Buyers of our slide may add home and limit switches later. Design the rail that holds them on the body's side, adjustable along the stroke.

Take x from the rail's motor-side end. The body offers a flat panel 23 mm high in a 4 mm aluminium wall, with M3 threads on one line at x 5, 16, 154 and 165. The panel runs on past both outer threads. The switch flag's middle travels from x 31.5 to x 131.5, with 3 mm more at each end.

Switches fasten with M3 screws into ordinary ISO 4032 nuts, 5.5 mm across flats and 2.4 mm thick. The nuts must go in with the rail already mounted, and must not turn. The rail may stand out up to 10 mm from the panel. Loads are a switch's weight and a tugged lead. We build 500 slides a year.

A slot along the whole rail gives free adjustment, and an extruded 6063 section gives the slot for nothing. The section is 12 × 6 mm. Inside, the slot is 5.8 mm wide and 2.6 mm high: it takes the nut's 5.5 mm flats but not its 6 mm corners, so the nut cannot turn. The lips are 1.4 mm thick with a 3.5 mm mouth for the M3 screw.

A 7 mm window through the lips at x 145 lets nuts in with the rail mounted.

Fixing screws pressing on the lips would bend them into the slot. Each therefore passes through a 6 mm opening in the lips, which takes a spacer sleeve 4 mm long, and clamps only the 2 mm back.

The rail is 170 mm long. Between the inner fixing screws, x 16 to 154, the slot covers the flag's travel with its overrun, x 28.5 to 134.5. No nut can clamp at the window itself, so the window lies beyond that travel. At x 28 it would span x 24.5 to 31.5, which takes in the whole 3 mm overrun at the motor end, where a home or limit switch may have to sit. A nut there would have only part of its seat on the lips, or none. At x 145 the window spans x 141.5 to 148.5, clear of a nut at the far end of the overrun, which reaches x 137.7, and of the screw's opening, which starts at x 151.

The part in CadQuery (millimetres):

```python
"""Sensor rail."""

import cadquery as cq

CLEAR = {3: 3.4, 4: 4.5, 5: 5.5}
EDGE_R = 0.4
SENSOR_L = 170
SENSOR_H, SENSOR_T, SENSOR_BACK, SENSOR_LIP = 12, 6, 2, 1.4
SENSOR_ROOM, SENSOR_MOUTH = 5.8, 3.5
SENSOR_SCREWS = (5, 16, SENSOR_L - 16, SENSOR_L - 5)
SPACER_ROOM = 6
ENTRY_X, ENTRY_D = 145, 7  # window through the lips, beyond the flag's travel, where ISO 4032 M3 nuts go into the slot


def mirrored(half):
    """A whole outline from its +y half."""
    return [*half, *[(-y, z) for y, z in reversed(half)]]


def sensor_rail_section():
    """Its back lies on z = 0."""
    lip = SENSOR_T - SENSOR_LIP
    half = [(SENSOR_H / 2, 0), (SENSOR_H / 2, SENSOR_T), (SENSOR_MOUTH / 2, SENSOR_T), (SENSOR_MOUTH / 2, lip), (SENSOR_ROOM / 2, lip), (SENSOR_ROOM / 2, SENSOR_BACK)]
    return cq.Workplane("YZ").polyline(mirrored(half)).close()


# every long edge is rounded but those inside the slot
rail = (
    sensor_rail_section()
    .extrude(SENSOR_L)
    .edges("|X")
    .filter(lambda e: abs(abs(e.Center().y) - SENSOR_ROOM / 2) > 0.01)
    .fillet(EDGE_R)
)

screws = [(x, 0) for x in SENSOR_SCREWS]
slot_floor = cq.Workplane("XY", origin=(0, 0, SENSOR_BACK))
rail = (
    rail
    .cut(cq.Workplane("XY").pushPoints(screws).circle(CLEAR[3] / 2).extrude(SENSOR_BACK))
    .cut(slot_floor.pushPoints(screws).circle(SPACER_ROOM / 2).extrude(SENSOR_T))
    .cut(slot_floor.center(ENTRY_X, 0).circle(ENTRY_D / 2).extrude(SENSOR_T))
)

result = rail
```
